- Job: guides the striker of a small rock chipper at the rear of a rover, and is the part that touches the rock. The rover backs up until it does.
- Datum: the solenoid's front shoulder; z toward the rock, in mm.
- The solenoid's M10 × 1 bush passes through a 3 mm bracket and ends at z = 11. Something must clamp the two together.
- Striker: 5.9 in diameter, 40 long, hardened. At rest it reaches from z = 12 to 52, and it travels 10. It needs 5 of free run before it meets the rock.
- The bracket's web runs alongside the solenoid, 15 from the axis. The bracket ends at z = 3, so nothing of it stands beside the guide.
- Push: 50 N, at 25° to the axis, on the front end.
- Rock dust gets in and must find a way out.
- Two a year.

One turned piece can be nut, bearing and bumper. A collar, 15 mm in diameter, has an M10 × 1 thread that engages 8 mm of the bush and clamps the bracket. In front of it a 10 mm nose runs on to z = 57. That is 5 mm beyond the resting point, so the striker gets its free run and then stands 5 mm proud.

The bore is 6 mm, which gives 0.1 mm of play over at least 31 mm of guidance. Collar, thread and bore are turned in one chucking, so the striker stays in line with the solenoid.

303 stainless resists rust and turns easily. Across the axis the push is 50 × sin 25° = 21 N. At the foot of the nose that gives 21 × 34.5/85 = 9 MPa.

A 3 mm hole goes right across the collar behind the bore. It lets dust out and takes a pin spanner for tightening.

The part in CadQuery (millimetres):

```python
"""Chipper guide. The solenoid's nut and the striker's bearing. The rover backs until this nose meets the rock; it takes the push and leaves the striker its run-up."""

import cadquery as cq

KEEL_T = 3
SOLENOID_BUSH_D = 10
SOLENOID_BUSH_L = 11
SOLENOID_PITCH = 1
STRIKER_D = 6
STRIKER_L = 40
RUN_UP = 5
GUIDE_D, GUIDE_COLLAR_D, GUIDE_COLLAR_L, GUIDE_THREAD_L, GUIDE_VENT_D = 10, 15, 17, 10, 3

STRIKER_SEAT = SOLENOID_BUSH_L + 1
GUIDE_END = STRIKER_SEAT + STRIKER_L + RUN_UP

bore, bush, r, collar = STRIKER_D / 2, SOLENOID_BUSH_D / 2, GUIDE_D / 2, GUIDE_COLLAR_D / 2
core, threaded, neck = bush - SOLENOID_PITCH / 2, KEEL_T + GUIDE_THREAD_L, KEEL_T + GUIDE_COLLAR_L
drilled = threaded + 3 * SOLENOID_PITCH

guide = (
    cq.Workplane("XZ")
    .polyline([(bush, KEEL_T), (collar, KEEL_T), (collar, neck), (r, neck + collar - r), (r, GUIDE_END), (bore, GUIDE_END),
               (bore, drilled + 0.6 * (core - bore)), (core, drilled), (core, threaded), (bush, threaded)])  # M10 x 1
    .close()
    .revolve(360, (0, 0, 0), (0, 1, 0))
    .faces(">Z")
    .edges(cq.selectors.RadiusNthSelector(-1))
    .chamfer(1)
)

# for a pin spanner, and to let dust out
vent = (
    cq.Workplane("YZ", origin=(0, 0, drilled))
    .circle(GUIDE_VENT_D / 2)
    .extrude(GUIDE_COLLAR_D / 2 + 1, both=True)
)

result = guide.cut(vent)
```
